- Closes the lower end of a spring balancer on a robot arm and passes the spring's pull to a rod end.
- Tube: 90 mm outside, 84 mm bore. Four 9 mm holes lie 10 mm from its end, at 40°, 140°, 220° and 320°; M8 × 16 screws come in through them.
- Rod end: M16 male thread on the tube's axis, reaching 32 mm into the tube, with a thin lock nut outside.
- The piston's screw comes within 35 mm of the tube's end.
- Pull: 1.3 kN with the arm upright, 7.8 kN at full lean, at every swing.
- Visible, in workshop air.
- One per robot, 25 a year.

This is a thick plug. I turn it from C45 to 83.6 mm, which slides into the 84 mm bore with 0.2 mm all round.

The screw holes set its thickness. At 20 mm, each M8 lies at mid-height with 6 mm of steel above and below. The same 20 mm gives the rod end more than one diameter of M16 thread, and the plug stays well clear of the piston.

The four M8 threads are 15 mm deep, so the screws clamp the tube before they bottom. Even with their drill points they stop more than 10 mm from the central thread. At full lean each screw carries 7.8 / 4 = 1.95 kN across it, about 60 MPa on its core.

The M16 goes right through, so the rod end can be screwed in or out to set the spring's preload and then locked outside. The radial holes are tapped in a jig to match the tube. Paint finishes it.

The part in build123d (millimetres):

```python
"""Balancer foot."""

import math
from build123d import *

COARSE = {3: 0.5, 4: 0.7, 5: 0.8, 6: 1, 8: 1.25, 10: 1.5, 12: 1.75, 16: 2, 20: 2.5, 24: 3}
LEAD_IN = 0.5
X = Vector(1, 0, 0)
Y = Vector(0, 1, 0)


def facing(way, x=0, y=0, z=0):
    """A place on a face whose outward normal is way."""
    return Location(Plane((x, y, z), x_dir=Y if abs(way.X) > 0.5 else X, z_dir=way))


def outline(corners, radius=0):
    """A polygon through (x, y) or (x, y, corner radius)."""
    if sum(a[0] * b[1] - b[0] * a[1] for a, b in zip(corners, [*corners[1:], corners[0]])) < 0:
        corners = corners[::-1]
    points, arcs = [Vector(c[0], c[1]) for c in corners], []
    for k, corner in enumerate(corners):
        r, p = corner[2] if len(corner) > 2 else radius, points[k]
        a, b = (points[k - 1] - p).normalized(), (points[(k + 1) % len(points)] - p).normalized()
        half = math.radians(a.get_angle(b)) / 2
        arcs.append((p + a * (r / math.tan(half)), p + (a + b).normalized() * (r / math.sin(half) - r), p + b * (r / math.tan(half))) if r else (p,))
    with BuildSketch() as sketch:
        with BuildLine():
            for before, arc in zip(arcs[-1:] + arcs, arcs):
                Line(before[-1], arc[0])
                if len(arc) > 1:
                    ThreePointArc(*arc)
        make_face()
    return sketch.sketch


def spun(corners, radius=0):
    """A half section (r, z) turned about z."""
    with BuildPart() as part:
        revolve(Plane.XZ * outline(corners, radius), Axis.Z)
    return part.part


FEATURES = []  # a record of what the machines cut, in the order drawn


def feature(kind, places=(Location(),), cutter=None, **sizes):
    FEATURES.extend(dict(sizes, kind=kind, place=place) for place in places)
    if cutter and places:
        add([place * cutter for place in places], mode=Mode.SUBTRACT)


def drill_point(d, depth):
    return [(d / 2, -depth), (0, -depth - d / 2 / math.tan(math.radians(59)))]


def tapped(places, size, depth, through=False, pitch=0):
    pitch = pitch or COARSE[size]
    core, drilled = round((size - pitch) * 10 + 0.1) / 10, depth + 2.5 * pitch
    end = [(0, -depth)] if through else [(core / 2, -depth), *drill_point(core, drilled)]
    feature("tap", places, spun([(0, 0), (size / 2, 0), (size / 2, -depth), *end]), d=size, pitch=pitch, core=core, depth=depth, drilled=drilled, through=through)


def turned(start, outer, inner=(), leads={}):
    """A body of steps (diameter, z of its end) along z from start, with a stepped bore; outside corners are chamfered, by (rise, length) where leads names their (diameter, z)."""
    corners = []
    for steps in (outer, inner or [(0, outer[-1][1])]):
        side = [p for (d, z1), z0 in zip(steps, [start, *(s[1] for s in steps)]) for p in (Vector(d / 2, z0), Vector(d / 2, z1))]
        corners += side if steps is outer else side[::-1]
    profile = []
    for before, p, after in zip(corners[-1:] + corners, corners, corners[1:] + corners):
        sharp = p.X > 0 and (p - before).cross(after - p).Z > 0 and min((p - before).length, (after - p).length) > 2 * LEAD_IN
        rise, length = leads.get((2 * p.X, p.Y), (LEAD_IN, LEAD_IN))
        profile += [p + (before - p).normalized() * rise, p + (after - p).normalized() * length] if sharp else [p]
    lathe_profile(list(dict.fromkeys((p.X, p.Y) for p in profile)))


def lathe_profile(profile):
    feature("turned", profile=profile)
    revolve(Plane.XZ * outline(profile), Axis.Z)


BALANCER_CAP = 20


def balancer_screws(z, radius):
    return [Rot(0, 0, a) * facing(X, radius, 0, z) for a in (40, 140, 220, 320)]


with BuildPart() as part:
    turned(0, [(83.6, BALANCER_CAP)])
    tapped([Pos(0, 0, BALANCER_CAP)], 16, BALANCER_CAP, through=True)
    tapped(balancer_screws(BALANCER_CAP / 2, 41.8), 8, 15)

result = part.part
```
